Needed: the plate at the far end of a linear slide, 1,200 a year. It closes the channel, carries one end of the cover and backs up the screw's end support. Datum: body's end face x 0, middle y 0, underside z 0.
- Body: 120 wide, 53.5 high; M4 threads at y ±56.5, z 45.5 and y ±51, z 5; 4 mm dowels at y ±36, z 25, standing out 4.5.
- Support: 33 wide, flush with x 0, pulled against the plate by two M4 at y ±10, z 14. In an overrun it pushes outward with up to 5.5 kN, centred on z 33.
- Cover: 111 wide, seat z 69, top z 76, M3 at x 4, y ±41. Its sawn end stops at x 9 and should not show.
- The bed at z 0 must stay clear.
- All screws are worked from outside, with the module on its bed.

The 5.5 kN overrun sets the thickness. Between screws about 107 mm apart, with the push spread over 33 mm, the plate bends with roughly 117 N m where the support's screw holes weaken it. At 11 mm thick that is about 100 MPa, well under half of what 6061-T6 stands.

It is milled from flat bar and anodised. The inner 9.5 mm has its top shaped to the cover's underside, with the seat at z 69. The outer 1.5 mm rises to z 76 as a lip in the cover's own outline. It hides the sawn end and leaves 0.5 mm for length tolerance.

All six screw heads are sunk 5 mm in the outer face. That includes the two for the support, so a fitter can free it without lifting the module. One of the two dowel holes is a slot, which avoids a tight match in spacing. The lower edge ends 0.2 above the bed.

The part in CadQuery (millimetres):

```python
"""End plate."""

import cadquery as cq

PITCH = {3: 0.5, 4: 0.7, 5: 0.8, 6: 1, 12: 1}  # metric threads
CLEAR = {3: 3.4, 4: 4.5, 5: 5.5}  # clearance holes
CBORE = {3: 6.2, 4: 8}  # counterbores for ISO 4762 heads
DOWEL_FREE = 4.02
DOWEL_OUT = 4.5  # a dowel stands this far out of the base
REAM_STOCK, DOWEL_LEAD = 0.2, 0.3
DOWEL_SLOT = 0.4  # one dowel of each pair sits in a slot, and only clocks its piece
BASE_W = 120
WALL_TOP = 53.5
WALL_R = 8
LEDGE_Z = 32
PORT_HIGH = (56.5, 45.5)
PORT_LOW = (51, 5)
PORTS = [(side * y, z) for y, z in (PORT_HIGH, PORT_LOW) for side in (-1, 1)]
END_DOWELS = [(-36, 25), (36, 25)]
FAR_SCREW_Y = 10
FAR_SCREW_Z = 14
FAR_SCREWS = [(side * FAR_SCREW_Y, FAR_SCREW_Z) for side in (-1, 1)]
PLATE_T, PLATE_SINK = 11, 5
PLATE_LIFT = 0.2  # only the base bears on the machine's bed
NECK_R = 3  # inside corners of the outline
COVER_Y, COVER_SEAT_Z, COVER_TOP, LIP_T = 55.5, 69, 76, 1.5
PLATE_TOP = [(COVER_Y, 66.5, 0.5), (53, 66.5, NECK_R), (50.5, COVER_SEAT_Z, 1), (31.5, COVER_SEAT_Z, 3), (27, 73.5, 3)]
COVER_OUTER = [(COVER_Y, 71, 3), (34, 73, NECK_R), (31.5, COVER_TOP, 2)]
COVER_HOLE_Y = 41
COVER_HOLE_END = 5.5
COVER_TAP = 8
SIDE_Y = BASE_W / 2


def both(half):
    """Corners (u, v, radius) on the +u side, followed by their mirror images."""
    return [*half, *[(-u, v, r) for u, v, r in reversed(half)]]


def outline(corners, thickness):
    """A slab on the YZ plane through corners (u, v, radius)."""
    slab = cq.Workplane("YZ").polyline([(u, v) for u, v, _ in corners]).close().extrude(thickness)
    for u, v, radius in corners:
        if radius:
            slab = slab.edges(cq.selectors.NearestToPointSelector((thickness / 2, u, v))).fillet(radius)
    return slab


def drilled_depth(d, depth):
    """Full depth of the tap drill under a blind thread."""
    return depth + 3 * PITCH[d]


def tapped(body, plane, points, d, depth):
    """Blind threads at the given points of a workplane."""
    body = body.copyWorkplane(plane).pushPoints(points).hole(d, depth)
    return body.copyWorkplane(plane).pushPoints(points).hole(d - PITCH[d], drilled_depth(d, depth))


def dowel_hole(body, plane, points, d, depth, room=1):
    """Reamed blind holes with their lead-in, and chip room below."""
    body = body.copyWorkplane(plane).pushPoints(points).cskHole(d, d + 2 * DOWEL_LEAD, 90, depth)
    return body.copyWorkplane(plane).pushPoints(points).hole(round(d - REAM_STOCK, 1), depth + room)


def shoulders(bottom, radius, thickness):
    """The outside of the base, which the end plates follow."""
    return outline(both([(SIDE_Y, bottom, radius), (SIDE_Y, WALL_TOP, WALL_R)]), thickness)


def plate_section(top, thickness):
    """The base's outside, with a neck that rises to the given top."""
    return (
        shoulders(PLATE_LIFT, 0.5, thickness)
        .union(outline(both([(COVER_Y, LEDGE_Z, 0), *top]), thickness))
        .edges("|X")
        .filter(lambda e: abs(abs(e.Center().y) - COVER_Y) < 0.01 and LEDGE_Z < e.Center().z < WALL_TOP)
        .fillet(NECK_R)
    )


plate = plate_section(PLATE_TOP, PLATE_T - LIP_T)
plate = plate.union(plate_section(COVER_OUTER, LIP_T).translate((PLATE_T - LIP_T, 0, 0)))  # the lip hides the cover's cut end

# Screws
plate = (
    plate.copyWorkplane(cq.Workplane("YZ", origin=(PLATE_T, 0, 0)))
    .pushPoints(PORTS + FAR_SCREWS)
    .cboreHole(CLEAR[4], CBORE[4], PLATE_SINK)
)
for side in (-1, 1):
    runout = cq.Workplane("XY").box(PLATE_SINK, CBORE[4], CBORE[4]).translate(
        (PLATE_T - PLATE_SINK / 2, side * (PORT_HIGH[0] + CBORE[4] / 2), PORT_HIGH[1])
    )
    plate = plate.cut(runout)  # the upper counterbores run out square, with no feather edge

# Dowels
plate = dowel_hole(plate, cq.Workplane("ZY"), [(z, y) for y, z in END_DOWELS], DOWEL_FREE, DOWEL_OUT + 0.5)
slot = (
    cq.Workplane("YZ")
    .pushPoints(END_DOWELS[:1])
    .slot2D(DOWEL_SLOT + DOWEL_FREE, DOWEL_FREE)
    .extrude(DOWEL_OUT + 0.5)
)
plate = plate.cut(slot)

# Cover threads
cover_hole_x = PLATE_T - COVER_HOLE_END - LIP_T
plate = tapped(
    plate,
    cq.Workplane("XY", origin=(0, 0, COVER_SEAT_Z)),
    [(cover_hole_x, side * COVER_HOLE_Y) for side in (-1, 1)],
    3,
    COVER_TAP,
)

result = plate
```
